A foot pedal sets the parking brake on each wheel unit of a camera dolly and must leave it set until the foot lifts it again. Datum: the pedal's pivot, on the centreline of the unit's leg; x toward the foot.

- The leg is upright, 24.96 mm round. An M8 screw across it is the pivot.
- A collar on the leg, 40 mm across, has its flat underside 14 mm above the pivot and may serve as a stop.
- The brake lever's nose, 10 mm round and 57 mm wide, lies with its centre 34 mm from the pivot, 55° below the horizontal on the foot's side. The pedal must push it 2.3 to 2.6 mm further out within 20° of travel. It pushes back with up to 0.9 kN.
- Tyres turn on both sides, 84 mm apart, and reach 100 mm forward of the leg.
- A foot may press with 500 N.
- Outdoors; 200 a year.

One milled block of 6061 makes lever, cam and stops together. Its plan is cut first, then its side view. Blue anodising shows the crew where to tread.

A 25 mm slot turns the rear into a fork round the leg, with an 8.2 mm hole for the pivot. The fork is 57 mm wide, which leaves 13.5 mm to each tyre, and both its arms bear on the nose.

The cam rises from 29 to 31.6 mm radius. At the end of the travel the nose drops into a notch 0.3 mm deep, so the brake stays on with 2.3 mm of lift and a toe under the pedal frees it.

Two flats, 20° apart, meet the collar's underside at either end of the travel, so no separate stop is needed.

The foot's end lies 109 mm out, just clear of the tyres, and narrows to 42 mm. About 90 mm out, where the arm is 47 mm wide and 9 mm thick, 500 N at the tip gives about 15 MPa.

The part in CadQuery (millimetres):

```python
"""Brake pedal. A fork on the leg, whose back stops against the leg's shoulder both ways. The lever's nose rides up the cam and drops into its notch.
z counts from the ground, so the pivot lies at z = 180. Drawn with the brake off."""

import math
import cadquery as cq

PEDAL_Z, PEDAL_HALF, PEDAL_TRAVEL, LEG_SHOULDER = 180, 28.5, 20, 194
BRAKE_CAM = (29, 31.6)
BRAKE_ANGLE = -55
BRAKE_NOTCH = 0.3


def polar(r, angle, centre=(0, 0)):
    return centre[0] + r * math.cos(math.radians(angle)), centre[1] + r * math.sin(math.radians(angle))


def near(x, z):
    """Selects the edge across the pedal at a point of the side view."""
    return cq.selectors.NearestToPointSelector((x, 0, z))


pivot, top, (low, high) = (0, PEDAL_Z), LEG_SHOULDER - PEDAL_Z, BRAKE_CAM
heel, foot, crest, end = (polar(r, BRAKE_ANGLE + a, pivot) for r, a in ((low, -5), (low, 3), (high, 15), (high, 36)))
back = [polar(s, 180 + PEDAL_TRAVEL, polar(top, 90 + PEDAL_TRAVEL, pivot)) for s in (3, 19)]

side_view = (
    cq.Workplane("XZ")
    .polyline([end, (58, 184), (109, 208), (108, 213), (24, LEG_SHOULDER), (3, LEG_SHOULDER), *back, (-12, 172), heel])
    .threePointArc(polar(low, BRAKE_ANGLE - 1, pivot), foot)
    .lineTo(*crest)
    .threePointArc(polar(high, BRAKE_ANGLE + 25.5, pivot), end)
    .close()
    .extrude(PEDAL_HALF, both=True)
)
side_view = side_view.edges(near(*foot) + near(*end) + near(-12, 172)).fillet(7)
side_view = side_view.edges(near(*back[1])).fillet(2)

notch = (
    cq.Workplane("XZ")
    .moveTo(*polar(high - BRAKE_NOTCH + 7, BRAKE_ANGLE + PEDAL_TRAVEL, pivot))
    .circle(7)
    .extrude(PEDAL_HALF, both=True)
)

plan = (
    cq.Workplane("XY", origin=(0, 0, 130))
    .polyline([(-30, -PEDAL_HALF), (55, -PEDAL_HALF), (108.5, -21), (108.5, 21), (55, PEDAL_HALF), (-30, PEDAL_HALF)])
    .close()
    .extrude(90)
    .edges("|Z and >X")
    .fillet(8)
)
fork = (
    cq.Workplane("XY", origin=(-14, 0, 130))
    .rect(72, 25)
    .extrude(90)
    .edges("|Z")
    .fillet(6.7)
)

bore = cq.Workplane("XZ").moveTo(*pivot).circle(8.2 / 2).extrude(PEDAL_HALF, both=True)

result = side_view.cut(notch).intersect(plan.cut(fork)).cut(bore)
```
